- The moving half of a meter's rail latch: it snaps behind the lower lip of a 35 mm rail, grips without rattle, and is pulled down with a screwdriver.
- Datum: middle of the case's 35.4 mm rail recess for y (up), back of the case for z (forward), mm.
- Rail lip: 1 thick, z 4.5 to 5.5, lower edge at y -17.3.
- The polycarbonate case ends at y -44.75. Its guides leave a 12.4 wide way, with side grooves 15.4 wide overall from z 3.9 to 5.6.
- A fixed seat, 6.4 wide, y -37.5 to -35, reaches back to z 2.0 and carries the spring.
- Spring: 3.2 outside, 19.5 free, 2 N/mm; 16 long at the top of the stroke.
- Stroke 3, stopped at both ends. It may be pulled with 40 N.
- No grease; indoors; 40,000 a year.

Acetal slides on polycarbonate without grease, so the slider is moulded in it, with two mould halves and a stepped parting.

The nose is a wedge. Its gripping face starts 0.8 mm behind the rail face and falls to 1.3 mm over 2.5 mm. A 1 mm lip jams it 0.6 mm short of the stop, where the spring, compressed 4.1 mm, pushes with 8 N; a lip would have to be 0.12 mm thinner to let the slider reach its stop and rattle. The lip also pushes the slider back, so the wings are 1.5 mm thick and bear on the backs of their grooves. Wings of 1.4 mm would leave 0.1 mm of play behind them, which costs 0.5 mm on this 1 in 5 slope: the slider would jam only 0.1 mm short, and a lip 0.02 mm thinner would be loose. In the 1.7 mm grooves the wings keep 0.2 mm of play, all of it in front. Pushed those 0.2 mm forward as the meter is pressed on, the tip is still 1.1 mm behind the rail face, so a 1 mm lip snaps past it. Raising the gripping face 0.1 mm instead of thickening the wings would leave 1.0 mm there, and the lip could catch on the tip. The back of the nose is a ramp, so pressing the meter onto the rail moves the slider aside. Pulled 3 mm, the tip clears the lip by 0.9 mm.

The fixed seat serves as both stops. A small barb on the plate snaps past it and meets its lower side at rest; the thick body meets its upper side after 3 mm. Wings 1.5 mm wide run in the side grooves.

The spring lies in a 3.8 mm groove. The tail is a 1.5 mm plate with a 5 x 2 mm eye for the screwdriver. The 1.55 mm web below the eye is the weakest section: 40 N at its middle gives 40 x 5/8/0.6 = 42 MPa, below acetal's yield.

The model, in CadQuery:

```python
"""Rail slider. Its spring wedges it behind the rail's lower lip, 0.6 short of its stop"""

import cadquery as cq

HEIGHT = 89.5
DRAFT = 0.5
PLAY = 0.2
RIB = 1.4
BARB = 0.6
RAIL_FACE = 5.5
RAIL_RECESS = 35.4
SLIDER_W = 12
SLIDER_T = 1.5
SLIDER_BACK = 0.3
WEDGE_L, WEDGE_TIP, WEDGE_ROOT = 2.5, RAIL_FACE - 1.3, RAIL_FACE - 0.8
WING, WING_END, EYE_Y, EYE = 1.5, -31.8, -41.8, (5, 2)
SPRING_D = 3.2
SPRING_L = 16
SPRING_Y = -35
SEAT_W, SEAT_L = 6.4, 2.5


def level(root, tip):
    return cq.Plane(origin=(0, 0, root), xDir=(1, 0, 0), normal=(0, 0, tip - root))


def block(width, height, root, tip, radius=0):
    """A rectangular boss or pocket, drafted from its root to its tip."""
    outline = cq.Sketch().rect(width, height)
    if radius:
        outline = outline.vertices().fillet(radius).reset()
    return cq.Workplane(level(root, tip)).placeSketch(outline).extrude(abs(tip - root), taper=DRAFT)


edge, top, plate = -RAIL_RECESS / 2, RAIL_FACE - 0.1, SLIDER_BACK + SLIDER_T
tail, seat = -HEIGHT / 2 + 2 * PLAY, SPRING_Y + SPRING_L

slider = (
    cq.Workplane("YZ")
    .polyline([
        (edge, top), (edge, WEDGE_ROOT), (edge + WEDGE_L, WEDGE_TIP), (edge + WEDGE_L, WEDGE_TIP - 0.5), (edge, SLIDER_BACK),
        (tail, SLIDER_BACK), (tail, plate), (WING_END - PLAY, plate), (WING_END, top),
    ])
    .close()
    .extrude(SLIDER_W, both=True)
    .intersect(block(SLIDER_W, 2 * HEIGHT, top, 0))
)

wings = block(SLIDER_W + 2 * WING, edge - WING_END, top, top - WING)  # they bear on the backs of their grooves
slider = slider.union(wings.translate((0, (edge + WING_END) / 2, 0)))

spring_y = seat - SPRING_L / 2
slider = slider.cut(block(SPRING_D + 3 * PLAY, SPRING_L, top, plate).translate((0, spring_y, 0)))
slot = block(RIB, SPRING_L, top, plate)
for x in (-(SLIDER_W - 3 * RIB) / 2, (SLIDER_W - 3 * RIB) / 2):
    slider = slider.cut(slot.translate((x, spring_y, 0)))

barb = (
    cq.Workplane("YZ", origin=(0, SPRING_Y - SEAT_L, plate))
    .polyline([(0, 0), (0, BARB + PLAY), (-0.5, BARB + PLAY), (-2.5, 0)])  # snaps over the spring seat
    .close()
    .extrude(SEAT_W / 2, both=True)
)
slider = slider.union(barb)

slider = slider.cut(block(*EYE, plate, SLIDER_BACK, radius=0.5).translate((0, EYE_Y, 0)))

result = slider
```
